The wrist of a small robot swings in a fork 89 mm wide and houses the tool's drive. Datum: wrist centre, x to the tool, y along the bend axis.

- At y 28, facing left: the bend drive's 70 mm ring, eight M3 on 64 mm, first at 22.5°, with a 52 × 1.5 O-ring in its face. Its shaft ends in a 6 × 13 × 5 bearing, outer face y 35. Grease must stay on that side.
- Right: bearing 25 × 37 × 7, outer face y −39; leads enter through it.
- At x 54: the tool drive's flange, 73 mm wide, with a 56 mm spigot and six M4 on 65 mm, first at 30°. Its motor, 40 mm square, reaches back to x −12.
- At x 89: an 86 mm cap with a 74 mm spigot, held by four radial M3 at x 83.
- Below, at x 0: the fork's 3 mm gauge hole, at y 49.5, facing down. A two-pin gauge sets the bend's zero there, and needs a like hole in the wrist.

The fork's rear wall is 76 mm from the centre. Torques peak at 22.5 N m in bend and 17.6 N m at the tool. 200 a year.

Two round housings cross here, and a motor and leads lie inside. That is a cored shape, so it is sand cast in A356 and its seats are bored.

The barrel is 98 mm across and 84 long. It keeps 2.5 mm to each side of the fork and 27 mm to the wall behind. Its wall is 5 mm. The nose is 82 mm wide, which leaves 4 mm round the 74 mm bore, and it grows to 86 mm at the front for the cap's countersunk screws.

The bend drive's small bearing sits in a 20 mm boss on a 6 mm wall. The seat is blind, with 3.5 mm of metal behind it. The eight M3 holes run through the wall, but they lie outside the drive's O-ring, so the grease cannot reach the motor. The right bearing is pressed in and lies between a shoulder and a snap ring; a 33 mm hole behind it lets the leads through.

At the peak, 22.5 N m on eight M3 at 32 mm radius is 88 N a screw.

The model, in build123d:

```python
"""Wrist body."""

import math
from functools import cache
from typing import NamedTuple
from build123d import *

FORE = (1, 0, 0)
LEFT = (0, 1, 0)
RIGHT = (0, -1, 0)
UP = (0, 0, 1)
DOWN = (0, 0, -1)
PITCH = {3: 0.5, 4: 0.7, 5: 0.8, 6: 1, 8: 1.25, 10: 1.5}
CLEAR = {3: 3.4, 4: 4.5, 5: 5.5, 6: 6.6, 8: 9, 10: 11}
SUNK_HEAD = 2.24  # ISO 10642, times the thread
SEAT = 0.01
REAM_SPARE = (0.2, 0.6)  # a reamed hole is drilled so much smaller and deeper
LEAD = 0.5  # lead-in chamfer of seats and spigots
BLEND = 5  # where two bodies of a casting meet
STOCK = 2  # machining stock on castings
DRAFT = math.tan(math.radians(1.5))


class Holes(NamedTuple):
    """A pattern of holes that open toward `out`. kind: "tap", "clear" (for a screw of that size), "drill" or "ream"."""
    kind: str
    size: float
    out: tuple
    mouths: list
    depth: float
    through: bool = True
    counterbore: tuple = ()
    countersunk: bool = False
    lead: bool = False


class Bore(NamedTuple):
    """A round seat or recess that opens toward `out`; cored: the hole that the casting has there."""
    d: float
    out: tuple
    mouth: tuple
    depth: float
    cored: float = 0
    fit: bool = False


class Bolts(NamedTuple):
    size: int
    circle: float
    count: int
    start: float = 0

    def spots(self, x=0, y=0):
        return [polar(self.circle / 2, self.start + 360 * k / self.count, x, y) for k in range(self.count)]


class Reducer(NamedTuple):
    """z = 0 is the flange's seating face; the output face lies at -long."""
    ratio: int
    outside: float
    flange: float
    pilot: float
    pilot_high: float
    body: float
    long: float
    output: float
    spline: float
    bore: float
    hub: tuple
    fixing: Bolts
    driving: Bolts


class SnapRing(NamedTuple):
    """A plain snap ring for a bore, type SB. It has no lugs, and so stays clear of the bearing's inner ring."""
    bore: float
    groove: float
    wide: float
    thick: float

    @property
    def slot(self):
        return round(self.thick + 0.1, 1)


def polar(r, angle, x=0, y=0):
    return x + r * math.cos(math.radians(angle)), y + r * math.sin(math.radians(angle))


def on_x(x, spots):
    return [(x, y, z) for y, z in spots]


def on_y(y, spots):
    return [(x, y, z) for x, z in spots]


def bearing_seat(bearing, y, cored):
    """The seat of an outer ring in the right end of a casting."""
    return Bore(bearing[1] - BEARING_PRESS[bearing], RIGHT, (0, y, 0), BEARING_SUNK + bearing[2], cored, True)


def zero_hole(out, at, through=False):
    """The two links of a joint each have one; at the joint's zero a two-pin gauge enters both."""
    return Holes("ream", ZERO_PIN, out, [at], ZERO_PIN * (1 + through), through)


WRIST = 107
ZERO_PIN = 3
HAT_14 = Reducer(80, 70, 15, 0, 0, 50, 23.5, 50, 34, 6, (14, 9.5), Bolts(3, 64, 8, 22.5), Bolts(3, 44, 8, 22.5))
CUP_14 = Reducer(50, 73, 7, 38, 2, 56, 34, 31, 34, 8, (14, 21.5), Bolts(4, 65, 6, 30), Bolts(4, 23, 6))
SIDE_BEARING = (50, 65, 7)
FORK_BEARING = (25, 37, 7)
SMALL_BEARING = (6, 13, 5)
SNAP_RINGS = {SIDE_BEARING: SnapRing(65, 66.2, 2.3, 1.5), FORK_BEARING: SnapRing(37, 38.2, 2.3, 1.5), SMALL_BEARING: SnapRing(13, 13.4, 1.3, 0.8)}
BEARING_SUNK, BEARING_PRESS = 3, {SIDE_BEARING: 0.025, FORK_BEARING: 0.02}  # in the castings: behind the snap ring, and the middle of N6
J5_SEAT = 28
J5_SPACER = (6.1, 8, 3)
J5_FACE = J5_SEAT + HAT_14.long
J5_BEARING_Y = J5_FACE - 1  # the inner face of the J5 shaft's fixed bearing
J5_WG_Y = J5_BEARING_Y - J5_SPACER[2] - HAT_14.hub[1]  # the J5 shaft's z = 0
WRIST_R, WRIST_HALF, NOSE, COLLAR, COLLAR_X, NOSE_END = 49, 42, 82, 86, 77, 89
WRIST_ROOM = (44, -33, 22)  # radius, from y, to y
TOOL_THICK = 9.5
OUTPUT_THICK = 3.5
J6_SEAT = WRIST - TOOL_THICK - OUTPUT_THICK - CUP_14.long
J6_FLANGE = dict(rim=6, spigot=56, long=12)
NOSE_BORES = [Bore(74, FORE, (NOSE_END, 0, 0), NOSE_END - J6_SEAT + J6_FLANGE["rim"], 52, True), Bore(J6_FLANGE["spigot"], FORE, (J6_SEAT - J6_FLANGE["rim"], 0, 0), 17, 52, True)]
NOSE_HOLES = Holes("tap", 4, FORE, on_x(J6_SEAT - J6_FLANGE["rim"], CUP_14.fixing.spots()), 8.5, False)
WRIST_BOSS = (20, J5_WG_Y - J5_SPACER[2])  # it reaches into the flexspline, and its blind seat closes the grease room: diameter, top
SCREW_ROOM, WRIST_HUB = 4.5, (46, -29.5)  # behind the floating bearing; round the fork bearing: diameter, inner end
WRIST_LEFT_BORES = [Bore(HAT_14.outside, LEFT, (0, WRIST_HALF, 0), WRIST_HALF - J5_SEAT, 0, True), Bore(SMALL_BEARING[1] + SEAT, LEFT, (0, WRIST_BOSS[1], 0), SMALL_BEARING[2] + SCREW_ROOM, 0, True)]
WRIST_ZERO = zero_hole(DOWN, (0, WRIST_HALF - 5, -WRIST_R))
WRIST_LEFT_HOLES = Holes("tap", 3, LEFT, on_y(J5_SEAT, HAT_14.fixing.spots()), J5_SEAT - WRIST_ROOM[2])
WRIST_RIGHT_BORES = [Bore(33, RIGHT, (0, -WRIST_HALF, 0), WRIST_HALF + WRIST_HUB[1] + STOCK, 28), bearing_seat(FORK_BEARING, -WRIST_HALF, 33)]
CAP_SCREW_X = 83
CAP_WAYS = (LEFT, UP, RIGHT, DOWN)
COLLAR_HOLES = [Holes("clear", 3, way, [(CAP_SCREW_X, way[1] * COLLAR / 2, way[2] * COLLAR / 2)], 6, countersunk=True) for way in CAP_WAYS]


def across(way, at=0.0):
    """The plane square to a main axis at that coordinate. Its u, v are y, z (across x), x, z (across y) or x, y (across z)."""
    return Plane.YZ.offset(at) if way[0] else Plane.XZ.offset(-at) if way[1] else Plane.XY.offset(at)


def half_section(profile):
    """A face in the XZ plane from corners (diameter, z), or (diameter, z, radius) where the corner is rounded."""
    face = Face(Wire.make_polygon([(d / 2, 0, z) for d, z, *_ in profile]))
    for d, z, *radius in profile:
        if radius:
            face = face.fillet_2d(radius[0], [min(face.vertices(), key=lambda v: math.dist(tuple(v), (d / 2, 0, z)))])
    return face


def turned(profile, way=UP, at=(0, 0, 0)):
    return Solid.revolve(half_section(profile), 360, Axis.Z).moved(Plane(at, z_dir=way).location)


def rod(d, way, start, end, spot=(0, 0)):
    """A cylinder along a main axis, between two coordinates."""
    plane = across(way, min(start, end))
    return Solid.make_cylinder(d / 2, abs(end - start), Plane(plane.from_local_coords(spot), z_dir=tuple(map(abs, way))))


def block(x, y, z):
    return Solid.make_box(x[1] - x[0], y[1] - y[0], z[1] - z[0], Plane((x[0], y[0], z[0])))


def drafted(way, low, high, pull, reach=130):
    """All between two planes across `way`, which close in from the parting plane along the pull."""
    u, w, fall = Vector(*map(abs, way)), Vector(pull), reach * DRAFT
    corners = [u * high, u * (high - fall) + w * reach, u * (low + fall) + w * reach, u * low, u * (low + fall) - w * reach, u * (high - fall) - w * reach]
    return Solid.extrude(Face(Wire.make_polygon([c - u.cross(w) * 500 for c in corners])), u.cross(w) * 1000)


def cut(*solids):
    add(list(solids), mode=Mode.SUBTRACT)


def seams(builder):
    """The edges along which the last body met what was there."""
    return builder.edges(Select.NEW).filter_by(GeomType.BSPLINE)


def face_off(way, at):
    """Takes away all that stands beyond a plane, toward `way`."""
    split(bisect_by=Plane(Vector(*map(abs, way)) * at, z_dir=way), keep=Keep.BOTTOM)


def drill_size(holes):
    return CLEAR[holes.size] if holes.kind == "clear" else round(holes.size - (PITCH[holes.size] if holes.kind == "tap" else REAM_SPARE[0]), 1)


def drill_depth(holes):
    return holes.depth + (1 if holes.through else 2 * PITCH[holes.size] if holes.kind == "tap" else REAM_SPARE[1])


def drill(*patterns):
    """Cuts hole patterns into the part that is being built."""
    for holes in patterns:
        d, deep = drill_size(holes) if holes.kind == "clear" else holes.size, drill_depth(holes)
        mouth = [(d, 0.6)]
        if holes.counterbore:
            mouth = [(holes.counterbore[0], 0.6), (holes.counterbore[0], -holes.counterbore[1]), (d, -holes.counterbore[1])]
        if holes.countersunk:
            top = SUNK_HEAD * holes.size
            mouth = [(top + 1.2, 0.6), (d, -(top - d) / 2)]
        if holes.lead:
            mouth = [(d + 2 * LEAD + 1.2, 0.6), (d, -LEAD)]
        floor = [(d, -deep), (0, -deep)]
        if not holes.through:
            floor = [(d, -holes.depth), (drill_size(holes), -holes.depth), (drill_size(holes), -deep), (0, -deep - 0.3 * drill_size(holes))]
        cut(*[turned([(0, 0.6), *mouth, *floor], holes.out, at) for at in holes.mouths])


def bore(*seats):
    """Cuts round seats, those that fit with a lead-in."""
    for seat in seats:
        mouth = [(seat.d + 2 * LEAD + 0.2, 0.1), (seat.d, -LEAD)] if seat.fit else [(seat.d, 0.1)]
        cut(turned([(0, 0.1), *mouth, (seat.d, -seat.depth), (0, -seat.depth)], seat.out, seat.mouth))


def snap_groove(bearing, way, face):
    """The groove for the snap ring that lies just short of a bearing's face."""
    ring = SNAP_RINGS[bearing]
    return rod(ring.groove, way, face - ring.slot, face)


@cache
def wrist_skin():
    end = WRIST_HALF + STOCK + WRIST_R * DRAFT
    with BuildPart() as skin:
        add(rod(2 * WRIST_R, LEFT, -60, 60) & drafted(LEFT, -end, end, UP))
        add(turned([(0, 0), (NOSE, 0), (NOSE, COLLAR_X - 3), (COLLAR, COLLAR_X), (COLLAR, 99), (0, 99)], FORE) & drafted(FORE, -9, NOSE_END + STOCK + 1.2, UP))
        fillet(seams(skin), BLEND - 1)
    return skin.solid()


@cache
def wrist_room():
    radius, right, left = WRIST_ROOM
    ring, floor = 39, J6_SEAT - J6_FLANGE["rim"] + STOCK
    with BuildPart() as room:
        add(rod(2 * radius, LEFT, right, left) & block((-60, ring), (-60, 60), (-60, 60)))
        add(turned([(0, 20), (NOSE_BORES[1].cored, 20), (NOSE_BORES[1].cored, floor), (70, floor), (70, 95), (0, 95)], FORE) - block((0, 37), (left, 60), (-60, 60)))
        cut(rod(WRIST_HUB[0], RIGHT, right, WRIST_HUB[1]))
        add(rod(WRIST_RIGHT_BORES[0].cored, RIGHT, -50, WRIST_HUB[1]))
        add(rod(HAT_14.outside - 2 * STOCK, LEFT, J5_SEAT + STOCK, 50) - rod(WRIST_BOSS[0] + 2 * STOCK, LEFT, J5_SEAT, WRIST_BOSS[1] + STOCK))
    return room.part


with BuildPart() as wrist:
    add(wrist_skin())
    cut(wrist_room())
    face_off(FORE, NOSE_END)
    cut(block((-60, 60), (WRIST_HALF, 60), (-60, 60)), block((-60, 60), (-60, -WRIST_HALF), (-60, 60)))
    bore(*NOSE_BORES, WRIST_LEFT_BORES[0], *WRIST_RIGHT_BORES)
    add(rod(WRIST_BOSS[0], LEFT, J5_SEAT, WRIST_BOSS[1]))
    bore(WRIST_LEFT_BORES[1])
    cut(snap_groove(FORK_BEARING, LEFT, BEARING_SUNK - WRIST_HALF))
    drill(NOSE_HOLES, WRIST_LEFT_HOLES, *COLLAR_HOLES, WRIST_ZERO)

result = wrist.solid()
```
